This tube guides the nut of a screw-driven actuator and keeps it from turning. Datum: axis and front end; x sideways, y up, z rearward; mm.
- Front cap at z 0, gear carrier at z 181.5. Each is held by two M4 screws at (−11.4, 10.9) and (11.4, −10.9), up to 10 deep. Water may get under the front heads.
- It passes a housing opening of 30.8 × 29.8, corners R12.4 at +x+y and −x−y, R4 at the others. An O-ring seals on it at z 140.5 to 143.7; behind that it is dry.
- Nut guide: Ø22.9, 6.9 long, with four fins 3.5 wide reaching radius 13.55 at 30, 60, 210 and 240°. Torque 5.3 N m when jammed.
- A switch slider runs along the +x side at y −3.2: a dovetail strip from x 11.75 (4 wide) to 13.15 (5.6 wide). Its 2.5 thick fin passes out through the wall behind z 146.
- Outdoors. Yearly need: 40,000.

Everything the nut needs runs the full length, so an extruded section gives it for the price of a saw cut. 6063-T6 extrudes well and is anodised against weather and wear.

The outside is 30 × 29 mm, 0.4 mm clear of the housing all round. The two tight corners, R3.6, are centred on the screws. The tracks lie at the broad ones, away from the screws, and leave about 1.5 mm of wall. The bore is 23.2 mm and the tracks 3.8 mm wide, so the guide has 0.3 mm of play. A jam puts 5.3/(4 × 0.0126) = 105 N on each fin.

The dovetail channel holds the slider without fasteners. A second one opposite makes the section the same after half a turn, so a length can be clamped either way up.

A 3 mm slot is milled from the rear end to z 145.3, which keeps it behind the O-ring. The M4 holes are blind, with 12.5 mm of thread, so water under a screw head stays there.

The part in build123d (millimetres):

```python
"""Outer tube. Origin on its front end. The screw holes are blind, so that water that gets under a cap screw's head goes no further."""

from math import cos, radians, sin, tan
from build123d import *

TUBE_W, TUBE_H, TUBE_BROAD_R, TUBE_TIGHT_R = 30, 29, 12, 3.6
TUBE_FRONT_Z, TUBE_REAR_Z = -135.5, 46
TUBE_SCREWS = [(s * (TUBE_TIGHT_R - TUBE_W / 2), s * (TUBE_H / 2 - TUBE_TIGHT_R)) for s in (1, -1)]
TUBE_BORE, TUBE_THREAD = 23.2, 12.5
TRACK_ANGLES, TRACK_W, TRACK_R = (30, 60, 210, 240), 3.8, 13.8
CHANNEL_Y, CHANNEL_MOUTH, CHANNEL_FLOOR = -3.2, (11.6, 2.1), (13.35, 3.1)  # x and half width
SLOT_W, SLOT_END_Z = 3, 9.8
PITCH = {3: 0.5, 4: 0.7}
TAP_DRILL = {3: 2.5, 4: 3.3}


def slope(angle):
    return tan(radians(angle))


def polar(radius, angle, centre=(0, 0)):
    return centre[0] + radius * cos(radians(angle)), centre[1] + radius * sin(radians(angle))


def rounded_polygon(corners, plane=Plane.XY):
    """A polygon through (x, y) or (x, y, radius)."""
    with BuildSketch(plane) as shape:
        Polygon(*[c[:2] for c in corners], align=None)
        for x, y, radius in (c for c in corners if len(c) == 3):
            fillet(shape.vertices().sort_by_distance((x, y, 0))[0], radius)
    return shape.sketch


def turned(profile):
    """The half section of a round piece about Z, through (radius, z)."""
    return rounded_polygon(profile, Plane.XZ)


def tube_outline(z=0.0, grow=0.0):
    """Two broad and two tight corners."""
    x, y, broad, tight = TUBE_W / 2 + grow, TUBE_H / 2 + grow, TUBE_BROAD_R + grow, TUBE_TIGHT_R + grow
    return rounded_polygon([(x, y, broad), (-x, y, tight), (-x, -y, broad), (x, -y, tight)], Plane.XY.offset(z))


def tube_section():
    """The extruded profile: a round bore, four tracks for the nut's fins and two dovetail channels."""
    (mouth_x, mouth), (floor_x, floor) = CHANNEL_MOUTH, CHANNEL_FLOOR
    channel = [(8, CHANNEL_Y - mouth), (mouth_x, CHANNEL_Y - mouth), (floor_x, CHANNEL_Y - floor, 0.3),
               (floor_x, CHANNEL_Y + floor, 0.3), (mouth_x, CHANNEL_Y + mouth), (8, CHANNEL_Y + mouth)]
    outside, channel = tube_outline(), rounded_polygon(channel)
    with BuildSketch() as shape:
        add(outside)
        Circle(TUBE_BORE / 2, mode=Mode.SUBTRACT)
        for angle in TRACK_ANGLES:
            with Locations(Location(polar(TRACK_R - 2, angle), angle)):
                RectangleRounded(4, TRACK_W, 0.5, mode=Mode.SUBTRACT)
        with PolarLocations(0, 2):
            add(channel, mode=Mode.SUBTRACT)
    return shape.sketch


def blind_hole(d, depth, point=118):
    """The half section of a drilled hole from z = 0 downward."""
    return [(0, 0), (d / 2, 0), (d / 2, -depth), (0, -depth - d / 2 / slope(point / 2))]


def tapped_hole(size, thread):
    """A blind tapped hole from z = 0 downward, drilled three pitches deeper than its thread."""
    section = turned([(0, 0), (size / 2, 0), (size / 2, -thread), (TAP_DRILL[size] / 2, -thread), *blind_hole(TAP_DRILL[size], thread + 3 * PITCH[size])[2:]])
    with BuildPart() as hole:
        revolve(section, Axis.Z)
    return hole.part


length = TUBE_REAR_Z - TUBE_FRONT_Z
with BuildPart() as tube:
    extrude(tube_section(), amount=length)
    with Locations(*[Location((x, y, z), (turn, 0, 0)) for x, y in TUBE_SCREWS for z, turn in ((0, 180), (length, 0))]):
        add(tapped_hole(4, TUBE_THREAD), mode=Mode.SUBTRACT)
    with BuildSketch(Plane.YZ.offset(TUBE_W / 2)):
        with Locations((CHANNEL_Y, length)):
            SlotOverall(2 * (TUBE_REAR_Z - SLOT_END_Z), SLOT_W, rotation=90)
    extrude(amount=-2.5, mode=Mode.SUBTRACT)

result = tube.part
```
